- Cushions the lower back where a hip exoskeleton's frame is fixed to its belt, and covers the openings there. It must come off for service without tools.
- Datum: a point on the belt's middle line at the back, at half the height of the lining.
- Lining: 92 mm high here. It is flat to 62 mm on each side, then curves round the waist at about 52 mm radius.
- To cover: a cable window 70 × 46 mm, centred 9 mm to the wearer's right and 1 mm up. Also four 14 mm screw openings, 54 mm to each side, 21 mm up and 23 mm down.
- Plugs and screw heads lie below the lining's face.
- Load: both thighs push the same way when the wearer stands up, 121 N in all, about 350 mm below the datum.
- Against clothing, with sweat; one per product, 300 a year.

The pad has to follow a curve and peel off, so it is flat foam faced with fabric, die-cut and held by hook and loop. No mould is needed, and the belt gives it its bend.

It is 152 mm wide and 84 mm high, which leaves 4 mm of lining above and below. The screw openings reach 61 mm from the middle, so the pad runs 15 mm past them and a little way into the waist's curve.

Top and bottom edges slope from the middle toward the ends, with 40 mm radii where they turn. The ends are 56 mm high. The slopes still pass about 3 mm outside the screw openings.

The foam is 8 mm thick and bridges the window. Of its 11,000 mm², the window and the screw openings leave about 3,800 without backing. Over the other 7,200 mm² the push alone gives 121 / 7,200 = 0.017 MPa, a gentle pressure on the back.

But the thighs push 350 mm below the pad's middle, so the frame also tips with 121 × 0.35 = 42 N m and drives the pad's lower edge into the back. The whole belt shares this, and the pad's part of it is not known. The pressure at the lower edge is therefore higher than 0.017 MPa, and must be measured on a wearer, with the torque raised in steps, before full torque is allowed.

The model, in build123d:

```python
"""Lumbar pad, bent as the belt holds it.

The origin lies on the lining's face, 94 mm below the brief's datum; x runs toward the wearer's left, y up the belt and z toward the body.
"""

from math import acos, copysign, cos, degrees, radians, sin, tan
from build123d import *

BELT_RUN = [(62, 22, 60), (52, 68, 40), (22, 46, 28), (154, 44, 25)]  # straight, then a bend's angle and radius
SHELL_T, FOAM_T, LINING_T = 1.5, 5, 1
LUMBAR_HALF = 76
LUMBAR_Y = 94
LUMBAR_H = 84
LUMBAR_PAD_T = 8


def joined(arcs):
    """A face bounded by arcs (start, middle, end) and the straight lines between them."""
    edges = []
    for (a, middle, b), following in zip(arcs, arcs[1:] + arcs[:1]):
        if middle:
            edges.append(Edge.make_three_point_arc(a, middle, b))
        edges.append(Edge.make_line(b, following[0]))
    face = Face(Wire(edges))
    return face if face.normal_at().Z > 0 else -face


def rounded(corners):
    """A polygon whose corners (x, y, radius) are rounded."""
    arcs = []
    for before, (x, y, r), after in zip(corners[-1:] + corners, corners, corners[1:] + corners[:1]):
        at = Vector(x, y)
        back, on = (Vector(*before[:2]) - at).normalized(), (Vector(*after[:2]) - at).normalized()
        half = acos(back.dot(on)) / 2
        arcs.append((at + back * (r / tan(half)), at + (back + on).normalized() * (r / sin(half) - r) if r else None, at + on * (r / tan(half))))
    return joined(arcs)


def along(bends, t, s):
    """The place of the blank's line s after bending; bends: (start, end, degrees) on the middle of the thickness."""
    way, x, z, a, done = copysign(1, s), 0, t / 2, 0, 0
    for start, end, angle in sorted((*sorted((way * b[0], way * b[1])), b[2]) for b in bends if way * (b[0] + b[1]) > 0):
        if abs(s) > start:
            r, more = (end - start) / radians(angle), radians(angle) * (min(abs(s), end) - start) / (end - start)
            x, z = x + (start - done) * cos(a) + r * (sin(a + more) - sin(a)), z + (start - done) * sin(a) + r * (cos(a) - cos(a + more))
            a, done = a + more, min(abs(s), end)
    x, z = x + (abs(s) - done) * cos(a), z + (abs(s) - done) * sin(a)
    return Pos(way * x, 0, z) * Rot(0, -way * degrees(a), 0) * Pos(0, 0, -t / 2)


def roll_up(blank, bends, t):
    """Adds the blank as it is after bending: flats are extruded, bends lofted through radial sections."""
    box = blank.bounding_box()
    spans = lambda s: sorted(sorted(v.Y for v in e.vertices()) for e in blank.intersect(Edge.make_line((s, -500), (s, 500))).edges())
    stations = sorted({box.min.X, box.max.X, *(s for b in bends for s in b[:2] if box.min.X < s < box.max.X)})
    lengths = []
    for s0, s1 in zip(stations, stations[1:]):
        if any(b[0] < (s0 + s1) / 2 < b[1] for b in bends):
            cuts = [(s, spans(s)) for s in (s0 + (s1 - s0) * k / 12 for k in range(13))]
            for k in range(len(cuts[0][1])):
                lengths.append(Solid.make_loft([along(bends, t, s) * Wire.make_polygon([(0, y[k][0], 0), (0, y[k][1], 0), (0, y[k][1], t), (0, y[k][0], t)]) for s, y in cuts]))
        else:
            place = along(bends, t, (s0 + s1) / 2) * Pos(-(s0 + s1) / 2, 0, 0)
            lengths += [place * Solid.extrude(f, (0, 0, t)) for f in blank.intersect(Pos((s0 + s1) / 2, 0) * Face.make_rect(s1 - s0, 1000)).faces()]
    add(lengths)


def belt_half(depth):
    """Bends (start, end, degrees) from the middle of the back, on the line that lies depth under the outer face."""
    bends, s = [], 0
    for straight, angle, r in BELT_RUN:
        bends.append((s + straight, s := s + straight + radians(angle) * (r - depth), angle))
    return bends


BELT_FRONT = along(belt_half(0), 0, belt_half(0)[-1][1]).position  # where the front's straight begins


def belt_bends(depth, t, front=False):
    """The bends of a layer whose outer face lies at depth, from the middle of the back or of the front."""
    half = belt_half(depth + t / 2)
    if front:
        half = [(half[-1][1] + BELT_FRONT.X - b, half[-1][1] + BELT_FRONT.X - a, angle) for a, b, angle in half]
    return half + [(-b, -a, angle) for a, b, angle in half]


BELT_T = SHELL_T + FOAM_T + LINING_T
LUMBAR_PAD = [(way * x, LUMBAR_Y + y, r) for way in (1, -1) for x, y, r in [(15, -LUMBAR_H / 2, 40), (LUMBAR_HALF, 14 - LUMBAR_H / 2, 0), (LUMBAR_HALF, LUMBAR_H / 2 - 14, 0), (15, LUMBAR_H / 2, 40)][::way]]

with BuildPart() as part:
    roll_up(rounded(LUMBAR_PAD), belt_bends(BELT_T, LUMBAR_PAD_T), LUMBAR_PAD_T)

result = part.part
```
